A carriage holding a 625 kg pane shifts 50 mm to either side on two parallel round bars, 120 bars a year. The bars are held in end plates 15 mm thick, whose outer faces are 400 mm apart; nothing may stand out beyond these faces except a cap held by one M8 screw. Each bar carries 9.5 kN through two bronze bushes, 200 mm apart and centred on the carriage. Bushes with wipers are stocked for bars of 25, 30, 35 and 40 mm. To keep the bushes from bearing on their edges, the bar may sag 0.5 mm at most. Site dust and rain reach it.

Sag picks the diameter. Between end plates 370 mm apart, a 30 mm bar sags about 0.77 mm and a 35 mm bar 0.42 mm, so 35 mm is the smallest that passes. With the carriage fully to one side, bending reaches 0.47 kN m, or 111 MPa.

Bronze bushes with wipers want a hard, smooth, rustproof surface. Hardened and chromed shafting has it as bought, ground to h6, so only its ends need work once it is sawn to 400 mm. Turning and plating our own would cost more and gain nothing.

The ends lie flush with the end plates and slide into H7 holes there. Each has an M8 thread, 16 mm deep, for the cap's screw. There are no grooves or shoulders, so the bar can be drawn out sideways to free the carriage. Square ends would have hard, sharp edges that cut the bushes' wipers as the bar is pushed through. Both ends therefore have a chamfer of 2 mm at 45 degrees, deburred, which narrows them to 31 mm and leads the bar into wipers and holes. The chamfers lie within the end plates, so the sag stays the same.

The part in FreeCAD (millimetres):

```python
"""Guide bar."""

import math

import FreeCAD as App
import Part
from FreeCAD import Vector

PITCH = {3: 0.5, 4: 0.7, 5: 0.8, 6: 1, 8: 1.25, 10: 1.5, 12: 1.75, 16: 2}
SHIFT_W = 400
GUIDE_D = 35
END_CHAMFER = 2  # at 45 degrees; leads the bar through the bushes' wipers


def tan(angle):
    return math.tan(math.radians(angle))


def rod(d, a, b):
    return Part.makeCylinder(d / 2, (b - a).Length, a, b - a)


def tap_drill(d, pitch=None):
    return round((d - (pitch or PITCH[d])) * 20) / 20


def tapped(shape, d, spot, way, depth, pitch=None, drilled=None):
    """A blind thread, drilled three pitches deeper unless a depth is given."""
    core, bottom = tap_drill(d, pitch) / 2, drilled or depth + 3 * (pitch or PITCH[d])
    thread = Part.makeCylinder(d / 2, depth, spot, way)
    drill = Part.makeCylinder(core, bottom, spot, way)
    point = Part.makeCone(core, 0, core * tan(31), spot + way * bottom, way)
    return shape.cut([thread, drill, point])


half = SHIFT_W / 2
p = rod(GUIDE_D, Vector(0, 0, -half), Vector(0, 0, half))
p = p.makeChamfer(END_CHAMFER, [e for e in p.Edges if isinstance(e.Curve, Part.Circle)])
for s in (1, -1):
    p = tapped(p, 8, Vector(0, 0, s * half), Vector(0, 0, -s), 16)

result = p.removeSplitter()
Part.show(result)
```
